A lapping plate hangs from a stem by one spherical roller bearing. We need the housing that joins the bearing's outer ring to the hanger plate. One per machine, 60 a year.

Zero is the hanger plate's top face.
- Hanger plate: recess 80 mm across, 6 mm deep, with a smaller hole in its floor; six M8 threads on radius 50, the first at 0°.
- Bearing 22206, 30 x 62 x 20, from -6 to 14. Its inner ring sits on the stem's shoulder below, so the load comes up into the outer ring's top face. A circlip on the stem, 42 mm over its ears, lies just above.
- Seal 30 x 42 x 7, pressed in flush with the top at 30 mm.

The pull reaches 6.7 kN when a wet plate sticks. It turns at 24 rpm under dripping slurry and is greased monthly from the front, at -90°.

Load, grease and seal are stacked on one axis, so the part is turned from C45 bar and zinc-plated. The pilot and the bearing seat are cut in one set-up, which keeps the plate centred on its stem.

- A pilot of 79.93 mm drops 5.5 mm into the recess, 0.5 mm short of its floor, so the flange seats.
- The bearing seat is 61.99 mm and ends at 14 mm in a shoulder with a 52 mm bore. Between its 1 mm chamfer and its 0.8 mm corner radius, that shoulder takes 6.7 kN on 574 mm², or 11.7 MPa, which C45 bears easily.
- The 52 mm room above it, 7 mm high, clears the circlip and holds grease. An M8 x 1 port for a nipple enters it at 17.5 mm, at -90°, midway between two screws.
- A lip with a 36 mm hole stops the seal, which sits in 41.98 mm.
- The flange is 122 mm across and 30 mm high. Six M8 heads are sunk 9 mm and carry 1.1 kN each.

The part in build123d (millimetres):

```python
"""Hanger housing. Bearing seat below, grease room, and the seal's seat on top."""

from math import cos, radians, sin
from build123d import *

LEAD_IN = 1
SHOULDER_R = 0.8
SNUG = 0.01
TIGHT = 0.02
PILOT_PLAY = 0.07
HANGER_PILOT_D = 80
HANGER_PILOT_H = 6
HANGER_CAP_D = 122
HANGER_CAP_H = 30
HANGER_NIPPLE_H = 17.5
HANGER_BOLTS = (50, 6, 0)
HANGER_SEAT = HANGER_CAP_H - 9
THREAD = {3: (3.4, 5.5, 2.5, 5.5, 2, 0.5), 4: (4.5, 7, 3, 7, 2.8, 0.7), 5: (5.5, 8.5, 4, 8, 3.5, 0.8), 6: (6.6, 10, 5, 10, 4, 1),
          8: (9, 13, 6, 13, 5.3, 1.25), 10: (11, 16, 8, 16, 6.4, 1.5), 12: (13.5, 18, 10, 18, 7.5, 1.75), 16: (17.5, 24, 14, 24, 10, 2),
          20: (22, 30, 17, 30, 12.5, 2.5), 24: (26, 36, 19, 36, 15, 3)}
BEARINGS = {"32932": (160, 220, 38, 188), "61918": (90, 125, 18, 104), "61909": (45, 68, 12, 53),
            "6211": (55, 100, 21, 69.4), "6203": (17, 40, 12, 24.4), "22206": (30, 62, 20, 42)}
CUT = Mode.SUBTRACT
CENTRE = [(0, 0)]
FRONT = -90


def polar(r, angle):
    return r * cos(radians(angle)), r * sin(radians(angle))


def circle_of(r, count, first=0, about=(0, 0)):
    return [(about[0] + x, about[1] + y) for x, y in (polar(r, first + 360 * k / count) for k in range(count))]


def boss(d, z0, z1, at=CENTRE, plane=Plane.XY, bore=0, mode=Mode.ADD):
    with BuildSketch(plane.offset(z0)) as sketch:
        with Locations(*at):
            Circle(d / 2)
            if bore:
                Circle(bore / 2, mode=CUT)
    extrude(sketch.sketch, z1 - z0, dir=plane.z_dir, mode=mode)


def drill(d, z0, z1, at=CENTRE, plane=Plane.XY):
    boss(d, z0, z1, at, plane, mode=CUT)


def clear(m, z0, z1, at=CENTRE, plane=Plane.XY, seat=None):
    """Clearance holes for screws of size m; counterbored from the level seat to z1."""
    drill(THREAD[m][0], z0, z1, at, plane)
    if seat is not None:
        drill(THREAD[m][1] + 2, seat, z1, at, plane)


def blind(d, z0, z1, at=CENTRE, plane=Plane.XY):
    """Holes from the face z0 to z1 that end in the drill's point."""
    tip = z1 + (0.3 * d if z1 > z0 else -0.3 * d)
    hole = Solid.revolve(outline([(0, z0), (d / 2, z0), (d / 2, z1), (0, tip)], Plane.XZ).face(), 360, Axis.Z)
    with Locations(plane), Locations(*at):
        add(hole, mode=CUT)


def tap(m, z0, z1, at=CENTRE, plane=Plane.XY, pitch=None):
    """Blind tapped holes from the face z0 to z1; the core drill runs on by three pitches."""
    pitch = pitch or THREAD[m][-1]
    blind(round(m - pitch, 1), z0, z1 + (3 * pitch if z1 > z0 else -3 * pitch), at, plane)
    drill(m, z0, z1, at, plane)


def grease_port(r, z, angle, inner_r):
    """M8 x 1 for a nipple at radius r, and its passage inward."""
    blind(4, r, inner_r, [(0, z)], radial(angle))
    tap(8, r, r - 7, [(0, z)], radial(angle), 1)


def outline(points, plane=Plane.XY):
    """A closed sketch; a third number rounds that corner."""
    with BuildSketch(plane) as sketch:
        Polygon(*[p[:2] for p in points], align=None)
        for p in points:
            if len(p) == 3:
                fillet(sketch.vertices().sort_by_distance((p[0], p[1], 0))[0], p[2])
    return sketch.sketch


def turned(points, mode=Mode.ADD):
    """Revolves a half section of (radius, z) about z."""
    revolve(outline(points, Plane.XZ), Axis.Z, mode=mode)


def contour(z0, *steps, datum=0):
    """The line of a shaft or bore in steps of (diameter, up to z); small steps are ramps."""
    points = [(steps[0][0] / 2, z0 - datum)]
    for (d, z), (following, _) in zip(steps, steps[1:]):
        ramp = 1 if abs(d - following) <= 3 else 0
        points += [(d / 2, z - datum - ramp), (following / 2, z - datum + ramp)]
    return points + [(steps[-1][0] / 2, steps[-1][1] - datum)]


def lathed(outside, inside=0, lead=LEAD_IN):
    """A turned piece between two contours, or round a plain bore: square edges get a lead-in, square shoulders a radius."""
    if not isinstance(inside, list):
        inside = [(inside / 2, outside[0][1]), (inside / 2, outside[-1][1])]
    loop, points = outside + inside[::-1], []
    for before, p, after in zip(loop[-1:] + loop, loop, loop[1:] + loop[:1]):
        corner = Vector(*p[:2])
        back, on = Vector(*before[:2]) - corner, Vector(*after[:2]) - corner
        room = min(back.length, on.length)
        if len(p) == 3 or p[0] == 0 or abs(back.dot(on)) > 1e-6:
            points.append(p)
        elif on.cross(back).Z > 0:
            size = lead if room >= 4 * lead else lead / 2
            points += [tuple(corner + side.normalized() * size)[:2] for side in (back, on)]
        else:
            points.append((*p, SHOULDER_R))
    turned(points)


def radial(angle):
    """The upright plane whose normal points outward at that angle."""
    return Plane.YZ.rotated((0, 0, angle))


STEM_SHOULDER = -6
STEM_CLIP_H = STEM_SHOULDER + BEARINGS["22206"][2]

with BuildPart() as part:
    lathed(contour(0.5 - HANGER_PILOT_H, (HANGER_PILOT_D - PILOT_PLAY, 0), (HANGER_CAP_D, HANGER_CAP_H)),
           contour(-5.5, (BEARINGS["22206"][1] - SNUG, STEM_CLIP_H), (52, HANGER_CAP_H - 9), (36, HANGER_CAP_H - 7), (42 - TIGHT, HANGER_CAP_H)))
    clear(8, 0, HANGER_CAP_H, circle_of(*HANGER_BOLTS), seat=HANGER_SEAT)
    grease_port(HANGER_CAP_D / 2, HANGER_NIPPLE_H, FRONT, 25)

result = part.part
```
